A flat bundle of cables passes over a servo motor inside a robot's joint. It has to be tied down clear of the hot motor.
1. Datum: the motor's axis and its mounting face. The motor is 80 mm square for 82 mm from that face; then comes its round brake, 70.4 mm across, up to 112 mm.
2. The mounting face has two M3 threads, 18 mm apart, 50.5 mm from the axis, beside one flat of the motor.
3. The bundle is about 39.5 mm wide and lies over that flat. It is tied about 96 mm from the face.
4. The part is fitted after the motor, through a round opening 112 mm across on the same axis.
5. It carries the bundle's weight and tug while the arm accelerates, and must not rattle or sag.
6. 800 a year.

The threads are at one end and the tie nearly 100 mm away, so a plain bracket would be a long, springy tongue. I support its far end on the brake.

The part is 1.5 mm DC01 steel, laser cut, bent twice and zinc plated. A 12 mm foot takes the screws. The tongue is 40 mm wide, enough for the bundle, and starts 42 mm from the axis, 2 mm clear of the motor's flat. At 110 mm a lip turns inward, and its 70.6 mm arc stands on the 70.4 mm brake. A square bend at the foot leaves the lip 0.1 mm of play there, and half a degree of error in that bend moves it another 1 mm. Such a lip can rattle, and nothing holds it down when the bundle tugs outward. So the angle between foot and tongue is 91 degrees. The free lip lies 1.9 mm further in, is lifted over the brake's edge when the part is fitted, and presses on the brake with about 10 N, or 5 N if the bend is half a degree short. It takes an outward tug of 12 N at the tie to lift it, or 6 N with the short bend. I allow for 0.1 kg of bundle on the tie, which tugs with 4 N at 4 g. The tongue stays 1.6 mm clear of the flat.

The opening limits the foot. Its corners lie 57.6 mm from the axis, outside the 56 mm radius. Moved 1.9 mm toward the motor, with the tongue held parallel to it, they pass at 55.8 mm.

Two slots, 6 by 2.5 mm, take a cable tie at the 96 mm mark.

The model, in FreeCAD:

```python
"""Cable guide. A foot on the motor's mounting face, a tongue clear of the stator, and a lip that presses on the brake.
It is drawn free, before the brake lifts the lip.

z = 0 is the mounting face, and z runs along the motor, whose axis lies at y = -42.
"""

import math
import FreeCAD as App
import Part
from FreeCAD import Vector

CLEARANCE = {3: 3.4, 4: 4.5, 5: 5.5, 6: 6.6}
SHEET = 1.5
GUIDE_W, GUIDE_FOOT, GUIDE_L, GUIDE_HOLES = 40, 12, 110, [(-9, 8.5), (9, 8.5)]  # holds the bundle off the motor
GUIDE_Z, GUIDE_SEAT_D, GUIDE_TIES = 42, 70.6, [(-15.5, 96), (15.5, 96)]
GUIDE_OPEN = 1  # the foot's bend is opened this many degrees past square, to press the lip on the brake


def rounded(points):
    """Lines through points (u, v) or (u, v, radius of that corner)."""
    edges, last = [], Vector(*points[0][:2])
    for before, corner, after in zip(points, points[1:], points[2:]):
        at, radius = Vector(*corner[:2]), corner[2] if len(corner) > 2 else 0
        back, on = ((Vector(*p[:2]) - at).normalize() for p in (before, after))
        half = back.getAngle(on) / 2
        leg = radius / math.tan(half)
        edges.append(Part.LineSegment(last, at + back * leg).toShape())
        if radius:
            middle = at + (back + on).normalize() * (radius * (1 / math.sin(half) - 1))
            edges.append(Part.Arc(at + back * leg, middle, at + on * leg).toShape())
        last = at + on * leg
    return [*edges, Part.LineSegment(last, Vector(*points[-1][:2])).toShape()]


def polygon(points):
    return Part.Face(Part.Wire(rounded([*points, points[0]])))


def slot(x, z, length, width):
    """An upright slot through the tongue, centred on (x, z)."""
    y, r, h = -2 * SHEET, width / 2, (length - width) / 2
    a, b = Vector(x + r, y, z - h), Vector(x + r, y, z + h)
    c, d = Vector(x - r, y, z + h), Vector(x - r, y, z - h)
    outline = Part.Wire([
        Part.LineSegment(a, b).toShape(),
        Part.Arc(b, Vector(x, y, z + h + r), c).toShape(),
        Part.LineSegment(c, d).toShape(),
        Part.Arc(d, Vector(x, y, z - h - r), a).toShape(),
    ])
    return Part.Face(outline).extrude(Vector(0, 4 * SHEET, 0))


# Drawn with its tongue upright and its foot falling away, then turned until the foot lies on the mounting face
end, drop, fall = GUIDE_L, -GUIDE_Z / 2, math.tan(math.radians(GUIDE_OPEN))
side = polygon([(GUIDE_FOOT, -GUIDE_FOOT * fall), (GUIDE_FOOT, SHEET - GUIDE_FOOT * fall),
                (SHEET, SHEET - SHEET * fall, SHEET), (SHEET, end, 2 * SHEET), (drop, end),
                (drop, end - SHEET), (0, end - SHEET, SHEET), (0, 0, 2 * SHEET)])
side.Placement = App.Placement(Vector(-GUIDE_W / 2, 0, 0), App.Rotation(Vector(1, 1, 1), 120))  # u along y, v along z

upright = side.extrude(Vector(GUIDE_W, 0, 0))
upright = upright.cut(Part.makeCylinder(GUIDE_SEAT_D / 2, 3 * SHEET, Vector(0, -GUIDE_Z, end - 2 * SHEET)))
for x, z in GUIDE_TIES:
    upright = upright.cut(slot(x, z, 6, 2.5))

guide = upright.rotated(Vector(0, 0, 0), Vector(1, 0, 0), GUIDE_OPEN)
for x, y in GUIDE_HOLES:
    guide = guide.cut(Part.makeCylinder(CLEARANCE[3] / 2, 4 * SHEET, Vector(x, y, -2 * SHEET)))

result = guide
Part.show(result)
```
